A rebar bender's oil reservoir is closed by a floating ring piston of 2,805 mm², and behind it a springy stop must mark the full position while oil is filled in, then give way by 4 mm as the oil warms to 70 °C, without raising its pressure by more than 1 bar. The stop is fixed to the piston's dry back, in a recess 58 mm across and 3.5 mm deep, and must meet the case's end wall 23 mm behind the recess's floor; on the same axis a hub up to 41 mm across stands inside it. The room is vented through the case's outer wall only, some leaked oil may get in, and 3,000 tools are built a year.

Warm oil needs 2,805 × 4 = 11,200 mm³, so the stop has to be soft over 4 mm and still be felt at first touch. A ring of microcellular polyurethane does both. Its stiffness is an estimated 45 N/mm, still to be tested; 4 mm then takes 180 N, and the oil rises by 180 / 2,805 = 0.064 N/mm², or 0.64 bar.

The ring is 23 mm long, so it just reaches the wall when the reservoir is full. Four millimetres are 17% of that length. Foam takes much of this up in its own cells, and bulges less than solid rubber would. At its base it measures 44 to 56.6 mm, clear of the hub inside and of the recess outside.

A 6 mm round cut across the tip leaves two notches, 2.5 mm deep. Without them the tip would shut in the air round the hub at first touch, away from the vent.

It is foamed in a mould from a weighed charge, which sets the density and so the stiffness. Walls with 1° of draft let it out.

The model, in OpenSCAD:

```openscad
/*
Compensator buffer. Microcellular polyurethane, about 45 N/mm. It meets the case's wall when the reservoir is full, so that surplus oil leaves by the loose filler plug;
hot oil squeezes it. The air passes through the notches in its tip.
*/

$fn = 96;

CASE_BORE = 66;
CASE_WALL_Y = 198;
HUB_Y = 179;
HOT_TRAVEL = 4;  // behind the full place: 11 cm3 for oil at 70 C
BUFFER_Y = HUB_Y - HOT_TRAVEL;
BUFFER_RING = [44, 56.6];
BUFFER_L = CASE_WALL_Y - BUFFER_Y;
BUFFER_TIP_R = 2;
BUFFER_NOTCH = 6;
BUFFER_DRAFT = 1;

function lean(height, draft) = height * tan(draft);

function arc(centre, r, from, to, steps = 24) =
    [for (i = [0:steps])
        let (a = from + (to - from) * i / steps)
        centre + r * [cos(a), sin(a)]];

// Half section (r, z) with a rounded tip
module buffer_profile() {
    inner = BUFFER_RING[0] / 2;
    outer = BUFFER_RING[1] / 2;
    draft = lean(BUFFER_L, BUFFER_DRAFT);
    inset = draft + BUFFER_TIP_R / tan((90 + BUFFER_DRAFT) / 2);
    tip_z = BUFFER_L - BUFFER_TIP_R;

    polygon(concat(
        [[inner, 0], [outer, 0]],
        arc([outer - inset, tip_z], BUFFER_TIP_R, BUFFER_DRAFT, 90),
        arc([inner + inset, tip_z], BUFFER_TIP_R, 90, 180 - BUFFER_DRAFT)
    ));
}

module buffer() {
    difference() {
        rotate_extrude()
            buffer_profile();

        // Air notches across the tip
        translate([0, -CASE_BORE / 2, BUFFER_L + 0.5])
            rotate([-90, 0, 0])
                cylinder(d = BUFFER_NOTCH, h = CASE_BORE);
    }
}

buffer();
```
